Air must leave an X-ray head through the end of its steel shield, but no ray may leave in a straight line. Please design the piece that covers this outlet.

Datum: the shield's outer end face, at its mid-width and the outlet's mid-height; x points outward, y across.

The outlet is a window from y 45 to 95, 40 mm high. The shield itself is 260 mm wide, so its sides lie at y ±130. It is 139 mm high and made in two halves that meet at y 0, where the seam is taped over from inside, and the piece should tie them together. A fan inside is held by four M4 screws at y 45 and 95, z ±25, which come through the shield and end in your piece. Two more M4 screws come through at y -100 and -20, z 0.

The head's covers leave a slot 64 mm high for it, and the head is 300 mm wide. Don't stand out more than 20 mm. Flow is 1 l/s. The X-ray tube runs at 20 kV at most. Forty a year.

A ray goes straight and air can turn, so the outlet gets a solid wall opposite and a way out at the side.

The piece is a bar of 6061-T6, 300 x 62 x 17 mm, milled and black anodised. A pocket 9 mm deep and 40 high runs from the window to y 142, which is 12 mm past the shield's side. Air turns along the pocket and leaves backward beside the shield. Any ray through the window meets the remaining 8 mm of metal. Even at 20 keV, the most that a 20 kV tube gives, aluminium (3.44 cm²/g, 2.70 g/cm³) of that thickness lets only exp(-3.44 x 2.70 x 0.8) = 0.06% straight through. The wall would not do for a tube at 50 kV. In the pocket's 360 mm² the air moves at 0.001 / 0.00036 = 2.8 m/s.

The bar spans the whole head, so it crosses the seam at y 0 and is screwed to both halves. It covers only 62 mm of the seam's 139 mm; the rest relies on the tape inside. Six M4 threads, 10 mm deep, are blind, so no screw hole becomes a path for rays. The fan's screws at z ±25 just miss the pocket.

The pocket's corners have an 8.5 mm radius, so a large cutter can clear it quickly.

CAD program (build123d, mm):

```python
"""Baffle. Lets the fan's air out sideways, and no ray.

Drawn in the head's coordinates: the shield's outer end face is x = -198, outward is -X, and the outlet's mid-height is z = 157.
"""

import math
from typing import NamedTuple
from build123d import *

X = Vector(1, 0, 0)
SUB = Mode.SUBTRACT
PITCH = {3: 0.5, 4: 0.7, 5: 0.8, 6: 1, 8: 1.25, 10: 1.5, 16: 2}
TAP_DRILL = {3: 2.5, 4: 3.3, 5: 4.2, 6: 5, 8: 6.8, 16: 14}
CLEARANCE = {3: 3.4, 4: 4.5, 5: 5.5, 6: 6.6, 8: 9}
COUNTERBORE = {4: 8, 5: 9.5, 6: 11, 8: 14}
SUNK_HEAD = 2.24
DRILL_POINT = 118
HEAD_W = 300
BAND_FROM = -198
BAND_Y = 130
BAND_T = 2
AIR_Z = 157
FAN_Y = 70
FAN_T = 15
FAN_PITCH = 50
BAFFLE_T, BAFFLE_H, BAFFLE_WAY = 17, 62, (9, 40)


class Drilling(NamedTuple):
    """A hole from its mouth; a thread has its major diameter."""

    at: Vector
    into: Vector
    d: float
    depth: float
    kind: str = "drill"
    blind: bool = False
    sink: float = 0
    counter: tuple = (0, 0)

    @property
    def drilled(self):
        """The depth of the full diameter that the drill leaves."""
        return self.depth + self.blind * {"tap": 3 * PITCH.get(self.d, 0), "ream": 1, "drill": 0}[self.kind]

    @property
    def drill(self):
        return {"tap": TAP_DRILL.get(self.d), "ream": self.d - (0.2 if self.d > 4 else 0.1), "drill": self.d}[self.kind]


def plain(points, into, d, depth, **more):
    return [Drilling(Vector(p), into, d, depth, **more) for p in points]


def clear(points, into, m, depth, sunk=False, counter=0):
    return plain(points, into, CLEARANCE[m], depth, sink=SUNK_HEAD * m * sunk, counter=(COUNTERBORE[m], counter) if counter else (0, 0))


def tapped(points, into, m, depth, blind=True):
    return plain(points, into, m, depth, kind="tap", blind=blind)


def facing(at, way, along=None):
    """The place at a point whose Z points that way."""
    return Plane(origin=at, x_dir=along, z_dir=way).location


def drill(holes):
    """Cuts the holes into the piece that is being built."""
    cutters = []
    for h in holes:
        r, low = h.d / 2, h.counter[1]
        mouth = [(h.sink / 2, 0), (r, h.sink / 2 - r)] if h.sink else [(h.counter[0] / 2, 0), (h.counter[0] / 2, low), (r, low)] if low else [(r, 0)]
        pilot = [(h.drill / 2, h.depth), (h.drill / 2, h.drilled)] if h.drilled > h.depth else []
        tip = h.drilled + h.blind * h.drill / 2 / math.tan(math.radians(DRILL_POINT / 2))
        side = Face(Wire.make_polygon([(u, 0, v) for u, v in [(0, 0), *mouth, (r, h.depth), *pilot, (0, tip)]]))
        cutters.append(Solid.revolve(side, 360, Axis.Z).moved(facing(h.at, h.into)))
    add(cutters, mode=SUB)


def slab(xs, ys, zs, mode=Mode.ADD):
    """A block between two values on each axis."""
    spans = [sorted(s) for s in (xs, ys, zs)]
    with Locations(tuple(a for a, _ in spans)):
        Box(*(b - a for a, b in spans), align=Align.MIN, mode=mode)


def across(size):
    return -size / 2, size / 2


def grid(us, vs):
    return [(u, v) for u in us for v in vs]


FAN_SCREWS = clear([(BAND_FROM + BAND_T + FAN_T, FAN_Y + y, AIR_Z + z) for y, z in grid(across(FAN_PITCH), across(FAN_PITCH))], -X, 4, FAN_T)
BAFFLE_SCREWS = clear([(BAND_FROM + BAND_T, y, AIR_Z) for y in (-100, -20)], -X, 4, BAND_T)
BAFFLE_THREADS = tapped([(BAND_FROM, h.at.Y, h.at.Z) for h in FAN_SCREWS + BAFFLE_SCREWS], -X, 4, 10)

with BuildPart() as baffle:
    with BuildSketch(Plane.YZ.offset(BAND_FROM)):
        with Locations((0, AIR_Z)):
            RectangleRounded(HEAD_W, BAFFLE_H, 1)
    extrude(amount=-BAFFLE_T)
    slab((BAND_FROM - BAFFLE_WAY[0], BAND_FROM), (FAN_Y - FAN_PITCH / 2 + 5, BAND_Y + 12), [AIR_Z + z for z in across(BAFFLE_WAY[1])], SUB)
    fillet(baffle.edges().filter_by(Axis.X).filter_by(lambda e: abs(e.length - BAFFLE_WAY[0]) < 0.01), 8.5)
    drill(BAFFLE_THREADS)

result = baffle.part
```
